Last gear of a small solar car, in full view behind the driven wheel. Datum: the wheel's middle plane, inward positive; mm.

- Rim: inner face at 2.3, 18.3 across. In its hollow a round key, 4.2 across with flats 3.4 apart, stands from 0.5 to 2.6.
- Axle: 2 across, turns with the wheel.
- Leg: thrust face 4.2 across at 6.2; this gear also keeps the wheel off the leg.
- Driving gear: 18 teeth, module 0.7, 20°, no shift, thinned by 0.06; 14 from the axle, teeth from 3.75 to 5.75.
- Torque at the wheel: 1.4 mN m at most from the motor; up to 14 mN m when a child pushes the car at 1 m/s, as the wheel then turns the motor.
- Dust and fingers reach the teeth; sun to 60 °C.
- 100,000 a year.

A child should see the teeth push, so I stand 22 separate teeth on a disc, like pegs with proper involute flanks. The count follows from the centres: 2 × 14/0.7 − 18. At 1.4 mN m the teeth carry 0.18 N, and at the 14 mN m of a child's push 1.8 N. Taken by one tooth at its end, 2 mm up, that is 3.6 N mm on a foot with a section modulus of 0.22 mm³, or about 16 MPa. Acetal yields at about 40 MPa at 60 °C, so standing 2 mm high from a 1 mm disc they are safe. They overlap the driving gear by 1.55 mm.

The gaps between the teeth are open toward the axle, so grit can fall through. Each tooth is thinned by 0.16 mm, which leaves room for dust and for play in the axle.

The disc is as wide as the rim and closes its back. A sleeve reaches into the rim's hollow and grips the key's flats with 0.04 mm of interference, so torque does not depend on friction. On the other side a hub runs to 0.15 mm from the leg and takes the thrust. Moulded acetal slides dry there.

The part in CadQuery (millimetres):

```python
"""Wheel gear. A disc with standing teeth, keyed on the flats of the left rim's hub.

z = 0 is the disc's toothed face, 3.3 mm inward of the wheel's middle plane; z points outward, into the rim.
"""

from math import acos, cos, degrees, pi, radians, sin, tan
import cadquery as cq

TRACK = 45
PEG_PLAY = 0.1
LIGHT_GRIP = 0.04  # of one moulding in another, where it is also shut in
FLOAT = 0.15  # end float on each side
LEAD_IN = 0.3
PRESSURE_ANGLE, DEDENDUM = 20, 1.3
WHEEL_GEAR = (0.7, 22, 0, 0.16)
GEAR_HUB_R = 2.1
WHEEL_TOOTH_HEIGHT, WHEEL_TOOTH_TAIL_R, WHEEL_DISC = 2, 6, 1
JOURNAL_D = 2
RIM_R = 9.15
RIM_WIDTH = 4.6
HUB_END, SPIGOT_R, SPIGOT_FLATS = 2.6, 2.1, 3.4
CORE_HALF = 14.7
LEFT_PLATE = 1.5


def polar(radius, angle):
    return (radius * cos(radians(angle)), radius * sin(radians(angle)))


LEFT_FACE = CORE_HALF + LEFT_PLATE
LEFT_THRUST = LEFT_FACE + 0.1
WHEEL_GEAR_Y = (TRACK - RIM_WIDTH) / 2 - WHEEL_DISC


def bore(diameter, mouth, end):
    """A hole along z with a lead-in at its mouth."""
    radius = diameter / 2
    lead_end = mouth + (LEAD_IN if end > mouth else -LEAD_IN)
    return (
        cq.Workplane("XZ")
        .polyline([
            (0, mouth),
            (radius + LEAD_IN * tan(radians(30)), mouth),
            (radius, lead_end),
            (radius, end),
            (0, end),
        ])
        .close()
        .revolve(360, (0, 0), (0, 1))
    )


def flatted(radius, across, start, height):
    """A round bar along z with two flats that face along x."""
    bar = cq.Workplane("XY", origin=(0, 0, start)).circle(radius).extrude(height)
    flats = cq.Workplane("XY", origin=(0, 0, start)).rect(across, 3 * radius).extrude(height)
    return bar.intersect(flats)


def flank(gear):
    """Three points of one involute flank as radius and angle."""
    module, count, shift, thinning = gear
    pressure, pitch_r = radians(PRESSURE_ANGLE), module * count / 2
    base_r, root_r = pitch_r * cos(pressure), pitch_r - module * (DEDENDUM - shift)
    tip_r = pitch_r + module * (shift + 1)
    half = (pi / 2 + 2 * shift * tan(pressure)) / count - thinning / (2 * pitch_r) + tan(pressure) - pressure
    start = max(base_r, root_r)
    radii = (start, 0.55 * start + 0.45 * tip_r, tip_r)
    return [(r, degrees(half - tan(acos(base_r / r)) + acos(base_r / r))) for r in radii]


points = flank(WHEEL_GEAR)
hub_end = LEFT_THRUST + FLOAT - WHEEL_GEAR_Y
socket_floor = TRACK / 2 - HUB_END - WHEEL_GEAR_Y - 0.1
sleeve_top = WHEEL_DISC + 1.4

rising, falling = ([polar(r, way * a) for r, a in points] for way in (-1, 1))
tooth = (
    cq.Workplane("XY")
    .moveTo(*rising[0])
    .threePointArc(rising[1], rising[2])
    .lineTo(*falling[2])
    .threePointArc(falling[1], falling[0])
    .lineTo(WHEEL_TOOTH_TAIL_R, 0.25)
    .lineTo(WHEEL_TOOTH_TAIL_R, -0.25)
    .close()
    .extrude(-WHEEL_TOOTH_HEIGHT)
)
teeth = (
    cq.Workplane("XY")
    .polarArray(0, 0, 360, WHEEL_GEAR[1])
    .eachpoint(lambda loc: tooth.val().moved(loc))
)

gear = (
    cq.Workplane("XY")
    .circle(RIM_R)
    .extrude(WHEEL_DISC)
    .union(teeth)
    .union(cq.Workplane("XY").circle(GEAR_HUB_R).extrude(hub_end))
    .union(cq.Workplane("XY", origin=(0, 0, WHEEL_DISC)).circle(SPIGOT_R + 1).extrude(sleeve_top - WHEEL_DISC))
    .cut(flatted(SPIGOT_R - LIGHT_GRIP / 2, SPIGOT_FLATS - LIGHT_GRIP, socket_floor, sleeve_top))
    .cut(bore(JOURNAL_D + PEG_PLAY, hub_end, sleeve_top))
)

result = gear
```
